The scrubbing roller of a pool robot is a plastic tube wrapped in two equal soft covers. This is one cover.
- The tube is 256 mm long and 37 mm across, with a 2 mm wall. Two opposite slots run along it, 4 mm wide at the mouth, opening into rooms 6.8 mm wide and 3.2 mm deep. The two covers meet at these slots and share them.
- The axis is 35 mm above the floor. The housing round the roller has a radius of 37.5 mm.
- It turns at 133 rpm with about 0.3 N m, and sweeps tile, liner or concrete without scratching.
- The owner pulls a worn cover off and presses a new one on, by hand.
- Chlorinated water, sand.
- 40,000 a year, plus spares.

Soft fins and a hand-fitted snap both want an elastomer, so the whole cover is moulded in TPE. It is moulded curved, as it lies on the tube, with a 2.5 mm wall.

Eight rows of fins reach a radius of 35.8 mm. The floor therefore bends them by 0.8 mm, and 1.7 mm is left to the housing. They thin from 2.0 to 1.1 mm, for a flexible tip and for release from the mould. That taper is only 1.7° a side and the rows point 22.5° apart, so no single pull frees them all. Besides its straight opening, the mould needs four slides, drawn along the first, third, sixth and eighth rows. Slits divide each row into 20 tabs that follow an uneven floor one by one. They are 1.5 mm wide at the root, to leave the mould enough steel between the tabs. Square ends would drag on that steel over their whole 14.8 mm, so the tabs' ends have a draft of 0.5° a side, which widens the slits to 1.8 mm at the tips.

Along each edge six hooks, 14 mm wide, dip into the slot and catch 0.7 mm behind the tube's wall. Each hook's neck is 1.8 mm thick, so those of both covers fit the 4 mm mouth side by side.

The part in CadQuery (millimetres):

```python
"""Brush mat. Two of them wrap the tube, and pull off it by hand when they are worn."""

import cadquery as cq

SIDES = (1, -1)  # the cover's two edges, at +x and -x
ROLLER_R, ROLLER_L = 35.8, 256  # the floor bends each fin by 0.8
TABS, FINS, FIN_SLIT, BRUSH_CORE_R = 20, 16, 1.5, 21  # the slits are 1.5 wide at the root for the steel between the tabs
SLIT_DRAFT = 0.5  # on each tab's ends, so that they leave that steel
TUBE_D, TUBE_WALL = 37, 2
CHANNEL_MOUTH = 4
MAT_HOOKS, MAT_HOOK_W, MAT_LIP, MAT_BARB = 6, 14, 1.8, 0.7  # along each edge

tab, ledge, edge = ROLLER_L / TABS, TUBE_D / 2 - TUBE_WALL - 0.05, CHANNEL_MOUTH / 2 - MAT_LIP - 0.05
back = edge + MAT_LIP
lip = [(BRUSH_CORE_R - 1, edge), (BRUSH_CORE_R - 1, back), (ledge, back), (ledge, back + MAT_BARB), (ledge - 2.6, back - 0.5), (ledge - 2.6, edge)]
fin = [(BRUSH_CORE_R - 0.5, -1), (ROLLER_R, -0.55), (ROLLER_R, 0.55), (BRUSH_CORE_R - 0.5, 1)]
hooks = [(ROLLER_L - 24 - MAT_HOOK_W) * k / (MAT_HOOKS - 1) + 12 - ROLLER_L / 2 for k in range(MAT_HOOKS)]

upper_half = cq.Workplane("XY", origin=(0, 0, edge)).box(2 * ROLLER_R, ROLLER_L, ROLLER_R, centered=(True, True, False))
mat = (
    cq.Workplane("XZ", origin=(0, ROLLER_L / 2, 0))
    .circle(BRUSH_CORE_R)
    .circle(TUBE_D / 2)
    .extrude(ROLLER_L)
    .intersect(upper_half)
)
for s in SIDES:
    for y in hooks:
        mat = mat.union(cq.Workplane("XZ").workplane(offset=y).polyline([(s * x, z) for x, z in lip]).close().extrude(MAT_HOOK_W))

ends = (
    cq.Workplane("YZ", origin=(BRUSH_CORE_R - 1, 0, 0))
    .rect(tab - FIN_SLIT, 4)
    .extrude(ROLLER_R - BRUSH_CORE_R + 2, taper=SLIT_DRAFT)  # narrows outward
)
middle_tab = cq.Workplane("XZ", origin=(0, tab / 2, 0)).polyline(fin).close().extrude(tab).intersect(ends)
tabs = [middle_tab.translate((0, (k + 0.5) * tab, 0)) for k in range(-TABS // 2, TABS // 2)]
brush = [
    one.rotate((0, 0, 0), (0, 1, 0), -360 * (k + 0.5) / FINS).solids().val()
    for k in range(FINS // 2)
    for one in tabs
]

result = mat.union(cq.Workplane("XY").newObject(brush))
```
